This is the plunger of a disposable 12.5 ml syringe tip; a pipette grips its stem and steps it down 1 to 5 mm at a time. Heights are from the barrel's upper rim.

- Barrel: polypropylene, bore 17.84 mm. The sealing edge is 68.8 mm below the rim when empty and rises 50.8 mm. The bore's floor is 0.3 mm lower at the wall and falls another 0.6 mm toward a 3.4 mm hole that narrows into the nozzle.
- Stem: 6.5 mm across, end 13.2 mm above the rim when empty. Groove 4.5 mm across and 2 mm wide, starting 5 mm below the end.
- An opening of 18.4 mm above the rim, through which the piston rises.
- Pull or push up to 25 N, about 1 bar.
- Seals water, ethanol and viscous samples; little liquid or air left when empty.
- Under €0.25 with its barrel.
- 20,000 a year with handles, far more as refills.

A separate rubber ring would seal, but it costs a piece and an assembly step in a throwaway tip. So the piston seals with its own lip. Polyethylene is softer than the barrel's polypropylene, and the lip gives before the bore does.

The lip is 18.04 mm across, 0.2 mm over the bore, and about 0.8 mm thick. A groove 1.9 mm deep behind it opens toward the liquid, so pressure spreads the lip outward. Only a 0.5 mm land touches the wall, which keeps friction down. That fit is still to be tested for leaks and force.

A nose that ends 4.5 mm below the sealing edge, 3.9 mm out of the crown, enters the nozzle's hole and displaces some of what would stay there.

The rod is a cross, so it has no thick core to sink, and a 16.8 mm collar at its top clears the opening. The stem is cored. Its neck keeps about 12 mm², so 25 N makes 2 MPa. Two jaws form the rod, and the gate is at the nose, where the head packs first.

CAD program (build123d, mm):

```python
"""Tip piston. From its sealing lip. The crown follows the barrel's floor, and its nose enters the nozzle."""

from math import radians, tan
from build123d import *

DRAFT = 0.55  # degrees
BORE, LIP_TIGHT = 17.84, 0.2  # the piston's lip is drawn free, this much over the bore
ZERO_MARK = 48.5
FLOOR_CONE = 0.6
NOZZLE_BORE = (1.2, 3.4)
LIP_LAND = 0.5
LIP_L = 1.9
HEAD_T = 2.9
NOSE_L = 4.5
FLANGE_Z = 114
FLANGE_T = 3.3
STEM_D, STEM_PROUD, NECK_D, NECK_L, STEM_HEAD = 6.5, 13.2, 4.5, 2, 5
PISTON_L = FLANGE_Z + FLANGE_T + STEM_PROUD - ZERO_MARK


def turned(points, arc=360, middle=0):
    """A profile of (radius, z) turned about z."""
    with BuildPart() as solid:
        with BuildSketch(Plane.XZ.rotated((0, 0, middle - arc / 2 if arc < 360 else middle))):
            Polygon(*points, align=None)
        revolve(axis=Axis.Z, revolution_arc=arc)
    return solid.part


def slope(length):
    return length * tan(radians(DRAFT))


lip, rod, stem, neck, top = (BORE + LIP_TIGHT) / 2, BORE / 2 - 0.6, STEM_D / 2, PISTON_L - STEM_HEAD, PISTON_L
collar, nose = top - STEM_PROUD - 0.8, NOZZLE_BORE[1] / 2 - 0.35
with BuildPart() as piston:
    with BuildSketch(Plane.XY.offset(HEAD_T - 0.5)):
        Rectangle(2 * rod, 1.4)
        Polygon(*[(x * (0.75 - abs(y) * slope(rod)), y * rod) for x, y in ((-1, -1), (1, -1), (1, 0), (1, 1), (-1, 1), (-1, 0))], align=None)
    extrude(amount=collar - HEAD_T - 0.5)
    add(turned([(0, -NOSE_L), (nose - 0.3, -NOSE_L), (nose, -2 * FLOOR_CONE), (nose + 0.4, -FLOOR_CONE), (lip - 2.05, -0.15), (lip - 2, LIP_L), (lip - 1.1, LIP_L), (lip - 0.85, 0),
                (lip, 0), (lip, LIP_LAND), (lip - 0.15, LIP_LAND), (lip - 0.3, LIP_L), (lip - 0.32, HEAD_T - 0.1), (0, HEAD_T)]))
    add(turned([(0, collar - 2), (rod + 0.1, collar - 1.7), (rod + 0.1, collar - 0.2), (stem, collar), (stem, neck - NECK_L), (NECK_D / 2, neck - NECK_L), (NECK_D / 2, neck), (stem, neck),
                (stem, top - 0.4), (stem - 0.4, top), (1.15, top), (1, collar), (0, collar)]))

result = piston.part
```
